Between a circuit breaker's housing and the cabinet's side an upright gap must be closed on the right, at 1,500 a year, so that no finger reaches past or into a 32 mm port in the housing wall at y 66, z 360. With x to the right from the middle, y rearward and z up, the wall's outer face is at x 288, with M6 nuts at y 65, z 115 and 418; roof (z 488 to 492) and floor (z 52 to 56) stand out to x 294. Above the roof a barrier plate has its front face at y 50, its edge at x 319, its top at z 642 and M6 nuts at x 302, z 508 and 624, under whose screws a bracket's foot also lies flat on the new part out to x 314.5, and nothing may pass x 320.

Wall and barrier face different ways, so the strip is a Z, folded from 2 mm DC01 and powder-coated. One flange lies on the wall, the web closes the gap and lies on the barrier's front face, and a second flange runs forward to y 0 and stiffens the free edge.

The strip starts at z 57, 1 mm above the floor's edge. At the roof the wall flange stops at z 484 and the web is cut back to x 295, which clears the roof by 1 mm. Above it the web widens inward to x 277 and laps 42 mm over the barrier.

The wall flange ends at y 76. It covers the port but for a sliver 6 mm wide, too narrow for a finger.

The front bend has an inside radius of 2 mm, so the web is flat out to x 315 and the bracket's foot seats fully. All four holes are 6.6 mm.

The model, in build123d:

```python
"""Right side strip."""

import math
from functools import cache
from build123d import *

RIGHT = (1, 0, 0)
FRONT = (0, -1, 0)
ON_BASE = (Align.CENTER, Align.CENTER, Align.MIN)


def polar(centre, radius, angle):
    return centre[0] + radius * math.cos(math.radians(angle)), centre[1] + radius * math.sin(math.radians(angle))


def heading(a, b):
    return math.degrees(math.atan2(b[1] - a[1], b[0] - a[0]))


SHEET = 4
HOUSING_HALF, WALL_X = 294, 284
TOP_Z = 492
BARRIER_T = 2
BARRIER_HALF = 319
BARRIER_Y = 50
BARRIER_TOP = 642
STRIP_SCREW_X, STRIP_SCREW_Z = 302, (508, 624)
STRIP_WALL_SCREWS = [(65, 115), (65, 418)]
STRIP_LOW, STRIP_HIGH, STRIP_FOOT, STRIP_LAP_X = 83, 633, 57, 277


def outline(points):
    """A face through corners (u, v), or (u, v, radius) where the corner is round."""
    if sum(a[0] * b[1] - b[0] * a[1] for a, b in zip(points, points[1:] + points[:1])) < 0:
        points = points[::-1]
    corners = []
    for before, here, after in zip(points[-1:] + points[:-1], points, points[1:] + points[:1]):
        p = Vector(here[:2])
        if len(here) == 2:
            corners.append([p])
            continue
        u, v = (Vector(before[:2]) - p).normalized(), (Vector(after[:2]) - p).normalized()
        half, r = math.acos(u.dot(v)) / 2, here[2]
        corners.append([p + u * (r / math.tan(half)), p + (u + v).normalized() * (r / math.sin(half) - r), p + v * (r / math.tan(half))])
    edges = []
    for corner, following in zip(corners, corners[1:] + corners[:1]):
        if len(corner) == 3:
            edges.append(Edge.make_three_point_arc(*corner))
        if (following[0] - corner[-1]).length > 1e-6:
            edges.append(Edge.make_line(corner[-1], following[0]))
    return Face(Wire(edges))


def patch(u0, u1, v0, v1, radius=0):
    return outline([(u, v, radius) if radius else (u, v) for u, v in ((u0, v0), (u1, v0), (u1, v1), (u0, v1))])


def sheet_faces(line, t, r):
    """Both faces of a bent sheet of thickness t that lies on the right of the line, with inside radius r."""
    ways = [heading(a, b) for a, b in zip(line, line[1:])]
    near, far = [line[0]], [polar(line[0], t, ways[0] - 90)]
    for p, a, b in zip(line[1:], ways, ways[1:]):
        bend = (b - a + 180) % 360 - 180
        near.append((*p, r if bend > 0 else r + t))
        far.append((*polar(p, t / math.cos(math.radians(bend / 2)), a + bend / 2 - 90), r + t if bend > 0 else r))
    return near + [line[-1]], far + [polar(line[-1], t, ways[-1] - 90)]


def folded(line, t, r):
    near, far = sheet_faces(line, t, r)
    return outline(near + far[::-1])


def drill(d, depth, way, *places):
    """Holes in the open part, from each place along way."""
    with Locations(*[Plane(p, z_dir=way) for p in places]):
        Cylinder(d / 2, depth, align=ON_BASE, mode=Mode.SUBTRACT)


@cache
def make_right_side_strip():
    """Closes the gap to the cabinet's side; above the roof it laps further over the barrier."""
    wall, t = WALL_X + SHEET, BARRIER_T
    line = [(BARRIER_HALF - t, 0), (BARRIER_HALF - t, BARRIER_Y - t), (wall, BARRIER_Y - t), (wall, 76)]
    lap = [(HOUSING_HALF + 1, TOP_Z + 1), (STRIP_LAP_X, TOP_Z + 1), (STRIP_LAP_X, BARRIER_TOP - t, 8), (HOUSING_HALF + 1, BARRIER_TOP - t)]
    front, rear = BARRIER_Y - 2 * t, BARRIER_Y + t
    with BuildPart() as strip:
        extrude(Plane.XY.offset(STRIP_FOOT) * folded(line, t, t), BARRIER_TOP - t - STRIP_FOOT)
        with BuildSketch(Plane.YZ.offset(BARRIER_HALF - 2 * t)):
            add(patch(0, BARRIER_Y, STRIP_FOOT, STRIP_LOW))
            add(outline([(0, STRIP_HIGH), (front - 12, STRIP_HIGH), (front - 4, BARRIER_TOP), (0, BARRIER_TOP)]))
        extrude(amount=2 * t, mode=Mode.SUBTRACT)
        with BuildSketch(Plane.YZ.offset(wall)):
            add(patch(front, 76, TOP_Z - 8, BARRIER_TOP))  # clears the roof's edge
            add(outline([(rear + 12, STRIP_FOOT), (76, STRIP_FOOT), (76, STRIP_FOOT + 12)]))
        extrude(amount=HOUSING_HALF + 1 - wall, mode=Mode.SUBTRACT)
        extrude(Plane.XZ.offset(-BARRIER_Y) * outline(lap), t)
        drill(6.6, t, RIGHT, *[(wall, *p) for p in STRIP_WALL_SCREWS])
        drill(6.6, t, FRONT, *[(STRIP_SCREW_X, BARRIER_Y, z) for z in STRIP_SCREW_Z])
    return strip.part


result = make_right_side_strip()
```
